Each arm of a small robot is driven from one side; on the other, a steel pin in the arm's hub turns in the frame. This bearing sits between pin and frame.

- Frame: a printed plastic wall, 4.5 mm thick, with a reamed 5.00 mm hole. The bearing must stay in it without glue.
- Pin: 3 mm, plain steel. It enters from the hub's side and ends 0.4 mm short of the wall's far face.
- The hub's flat end, 9 mm across, stands 1.4 mm from the wall.
- Load: up to 30 N across the pin when the drive stalls.
- Motion: to and fro through 90°, at up to 354°/s.
- No lubrication; dry rooms, 15 to 30 °C.
- 30 a year.

Running dry on steel points to acetal, and thirty small round pieces point to the lathe. Seat and bore are cut in one chucking, so they run true to each other.

The outside is 5.05 mm, a light press in the 5.00 mm hole. That can close the bore by about as much, so it is cut to 3.08 mm and still clears the pin. The body is 4.5 mm long and ends flush with the wall. Pressure at stall is 30/(3 × 4.6) = 2.2 MPa, little for acetal at this speed.

A flange 7.5 mm across and 0.8 mm thick faces the hub with 0.6 mm to spare. The hub rubs on acetal if it drifts over, and it keeps the bush from backing out. Chamfers of 0.3 mm lead in the press and the pin.

The model, in build123d:

```python
"""Idler bush."""

from build123d import *

CHEEK_T = 4.5
BUSH_D, BUSH_BORE, BUSH_FLANGE_D, BUSH_FLANGE = 5.05, 3.08, 7.5, 0.8
BUSH_LEAD = 0.3

with BuildPart() as bush:
    with BuildSketch(Plane.XZ):
        Polygon((BUSH_BORE / 2 + BUSH_LEAD, BUSH_FLANGE), (BUSH_BORE / 2, BUSH_FLANGE - BUSH_LEAD), (BUSH_BORE / 2, -CHEEK_T), (BUSH_D / 2 - BUSH_LEAD, -CHEEK_T),
                (BUSH_D / 2, BUSH_LEAD - CHEEK_T), (BUSH_D / 2, 0), (BUSH_FLANGE_D / 2, 0), (BUSH_FLANGE_D / 2, BUSH_FLANGE), align=None)
    revolve(axis=Axis.Z)

result = bush.part
```
